Three nested compression springs balance a robot arm; this part closes the front of their housing, takes their thrust of up to 33 kN, and holds the bronze guide of the pull rod. The housing's front face is the datum: it is 298 mm square with cut corners, has a 272 mm recess 10 mm deep, and eight M12 threads at (±130, ±92) and (±92, ±130) mm. The springs are 258, 202 and 156 mm outside, the inner one 126 inside, and their ends rest 6, 10 and 14 mm outward of the datum. The guide has a 56 mm body and a 92 mm flange with four screws on a 76 mm circle; grease enters through the flange 36 mm from the axis and must reach a hole in the body's side. Yearly need: 3,000.

The thrust comes to 33 / 8 = 4.1 kN a bolt, pulsing with every move of the arm, so the plate is ductile iron. Sand casting gives the outline; both sides are then machined.

The flange is 30 mm thick and follows the housing's cut-off square. A 271.9 mm spigot, 8 mm high, centres it in the recess. Inside, three stepped seats of 261, 205 and 159 mm hold each spring by its outside with 3 mm of play, and leave 24, 20 and 16 mm of iron behind them.

A 100 mm boss stands in the middle, clear of the inner spring's 126 mm bore. It lengthens the guide's seat to 38 mm, where the plate alone would give 16. Beside the guide's bore a 20 mm pocket, 9 mm deep, leads the grease from the flange to the hole in the guide's side. The bolt heads sit on spot faces 10 mm down, on 20 mm of metal.

The model, in CadQuery:

```python
"""Balancer plate."""

import math
import cadquery as cq


def polar(radius, angle):
    return radius * math.cos(math.radians(angle)), radius * math.sin(math.radians(angle))


def clusters(middles, count, step, circle):
    return [polar(circle / 2, middle + step * (k - (count - 1) / 2)) for middle in middles for k in range(count)]


def octagon(width, corner):
    a, b = width / 2, width / 2 - corner
    return [(a, -b), (a, b), (b, a), (-b, a), (-a, b), (-a, -b), (-b, -a), (b, -a)]


LEAD_IN = 0.8
STOCK = 3  # machining stock on cast faces

CAN_BORE = 266
CAN_SQUARE = 298
CAN_SPOTS = [(a * u, b * v) for a in (1, -1) for b in (1, -1) for u, v in ((130, 92), (92, 130))]
LID_T, LID_SEAT, LID_BOSS = 30, 6, 100
SPIGOT = 8
GUIDE_D = 56
GUIDE_SPOTS = clusters((90, 270), 2, 60, 76)

# cast plate
corners = octagon(CAN_SQUARE, 48)
profile = cq.Sketch().polygon([*corners, corners[0]]).vertices().fillet(15)
lid = (
    cq.Workplane("XY", origin=(0, 0, -STOCK))
    .placeSketch(profile)
    .extrude(LID_T + STOCK, taper=2)
    .faces(">Z")
    .edges()
    .fillet(5)
)

# flange face and spigot
lid = lid.cut(cq.Workplane("XY").rect(400, 400).extrude(-SPIGOT))
spigot = cq.Workplane("XY").circle((CAN_BORE + 5.9) / 2).extrude(-SPIGOT).faces("<Z").edges().chamfer(LEAD_IN)
lid = lid.union(spigot)

# outer, middle and inner spring seats
for d, level in ((261, LID_SEAT), (205, LID_SEAT + 4), (159, LID_SEAT + 8)):
    seat = cq.Workplane("XY", origin=(0, 0, -SPIGOT)).circle(d / 2).circle(LID_BOSS / 2).extrude(level + SPIGOT)
    lid = lid.cut(seat)

# guide seat, with its lead-in
top = cq.Plane(origin=(0, 0, LID_T), xDir=(1, 0, 0), normal=(0, 0, 1))
lid = cq.Workplane(top).add(lid.val()).pushPoints([(0, 0)]).cskHole(GUIDE_D, GUIDE_D + 2 * LEAD_IN, 90)

# grease pocket
lid = lid.cut(cq.Workplane(top).center(33, 0).circle(10).extrude(-9))

# bolt holes
lid = cq.Workplane(top).add(lid.val()).pushPoints(CAN_SPOTS).cboreHole(13.5, 20, 10)

# guide screws: M6, 14 of thread in a hole 17 deep
tap = (
    cq.Workplane("XZ")
    .polyline([(0, -17 - 0.36 * 2.5), (2.5, -17), (2.5, -14), (3, -14), (3, 1), (0, 1)])
    .close()
    .revolve(360, (0, 0, 0), (0, 1, 0))
)
for x, y in GUIDE_SPOTS:
    lid = lid.cut(tap.translate((x, y, LID_T)))

result = lid
```
